Design the blade for the rotors that turn anticlockwise, seen from above, on a beginner's quadcopter. Two rotors with two blades each make 400,000 a year.

The blade swings on an upright pivot, 3.6 mm across, 7.3 mm from the rotor's axis. Between the plates above and below it has 3.8 mm of height. Both plates are 9 mm wide and end in half circles about the pivots; beyond them the blade may hang lower, but the top of the motor's pod is 6.9 mm below the lower plate's upper face. A boss on the rotor's axis, 5.2 mm across, must stay clear as the blade folds 90° either way. Spinning alone has to open it, so it must turn freely.

The next rotor's axis is 156 mm away and its blades are as long as these; keep several millimetres between the two discs.

In hover a blade lifts about 0.2 N at 4,550 rpm; the most is 0.35 N at 5,900 rpm. It will hit walls, furniture and fingers, and should bend before it breaks or cuts. Power is short, so the shape should be efficient.

Crashes decide the material: polypropylene bends and springs back where a stiffer plastic chips. The blade is injection moulded and parted along its mean line, which puts the seam at the edges.

The tip reaches about 66 mm from the pivot, so the rotor is about 147 mm across and leaves 9 mm to its neighbour. Long blades keep the air slow, and that saves power.

The inner part moves slowly, so it is wide and steep: about 19 mm of chord at 22°, 15 mm out from the pivot. Toward the tip the pitch falls to about 5°. The section is cambered with a round nose, and thins from 1.5 to 0.9 mm. The trailing edge is 0.3 mm thick, which still fills in the mould, and the tip's corners are rounded.

The eye is 8.4 mm across and 3.6 mm high, with 0.2 mm of play in height and on the pivot, so it swings open by itself. It clears the middle boss by 0.5 mm.

The part in CadQuery (millimetres):

```python
"""Blade CCW."""

import cadquery as cq

PLAY = 0.2
PIVOT_D = 3.6
EYE_D = 8.4
EYE_H = 3.6
BLADE_EDGE = 0.3  # land of the trailing edge
BLADE_POLES = [(0, 0, 0), (0, 0, 0.3), (0.15, 0.55, 0.75), (0.5, 2.4, 0.45), (0.95, 0.15, 0.5), (1, 0, 0)]  # each side of the section: shares of chord, camber and thickness
BLADE_ROOT = [(1.5, 4.3, 2.1, -3.9, 1.5, 2.6, 0.1), (4.8, 4.8, 2.2, -5.8, 0.4, 2.1, 0.4), (14.7, 5.1, 2.1, -12.3, -4.9, 1.5, 1.2)]
BLADE_SPAN = [BLADE_ROOT[-1], (32, 5.7, 1.5, -8.9, -3.2, 1.3, 1.0), (50, 6.3, 0.8, -5.4, -1.7, 1.1, 0.7), (67.5, 6.9, 0.1, -2.1, -0.7, 0.9, 0.4)]
BLADE_TIP = 65.6


def turned(profile):
    """A profile of (r, z) points revolved about an upright axis."""
    return cq.Workplane("XZ").polyline(profile).close().revolve(360, (0, 0), (0, 1))


def aerofoil(x, y0, z0, y1, z1, thick, camber):
    """A cambered blade section: a round nose, thickest ahead of the middle, and a tail that tapers to a fine edge."""
    poles = lambda side: [(y0 + (y1 - y0) * t, z0 + (z1 - z0) * t + arch * camber + side * (swell * (thick - BLADE_EDGE / 3) + t * BLADE_EDGE / 2)) for t, arch, swell in BLADE_POLES]
    back, face = poles(1), poles(-1)
    return cq.Workplane("YZ", origin=(x, 0, 0)).bezier(back).lineTo(*face[-1]).bezier(face[::-1]).wire().val()


def blade_skin():
    tip = (
        cq.Workplane("XY", origin=(0, 0, -10))
        .polyline([(-10, -20), (BLADE_TIP - 9, -20), (BLADE_TIP - 9, -4.5), (BLADE_TIP - 0.6, -2.1), (BLADE_TIP + 0.4, 6.6), (BLADE_TIP - 9, 6.9), (BLADE_TIP - 9, 20), (-10, 20)])
        .close()
        .extrude(20)
        .edges("|Z").edges(">>X[-2]").fillet(3.5)
        .edges("|Z").edges(">X").fillet(1.5)
    )
    span = cq.Solid.makeLoft([aerofoil(*row) for row in BLADE_SPAN])
    root = cq.Solid.makeLoft([aerofoil(*row) for row in BLADE_ROOT], True)
    eye = turned([(0, 0), (EYE_D / 2 - 0.1, 0), (EYE_D / 2, EYE_H / 2), (EYE_D / 2 - 0.1, EYE_H), (0, EYE_H)])
    return cq.Workplane(obj=span).intersect(tip).union(cq.Workplane(obj=root)).union(eye)


def make_blade_ccw():
    """For the rotors that turn anticlockwise, seen from above; the origin is on its pivot."""
    r = (PIVOT_D + PLAY) / 2
    bore = turned([(0, 0), (r + 0.3, 0), (r, 0.3), (r, EYE_H / 2), (r + 0.02, EYE_H), (0, EYE_H)])
    return blade_skin().cut(bore)


result = make_blade_ccw()
```
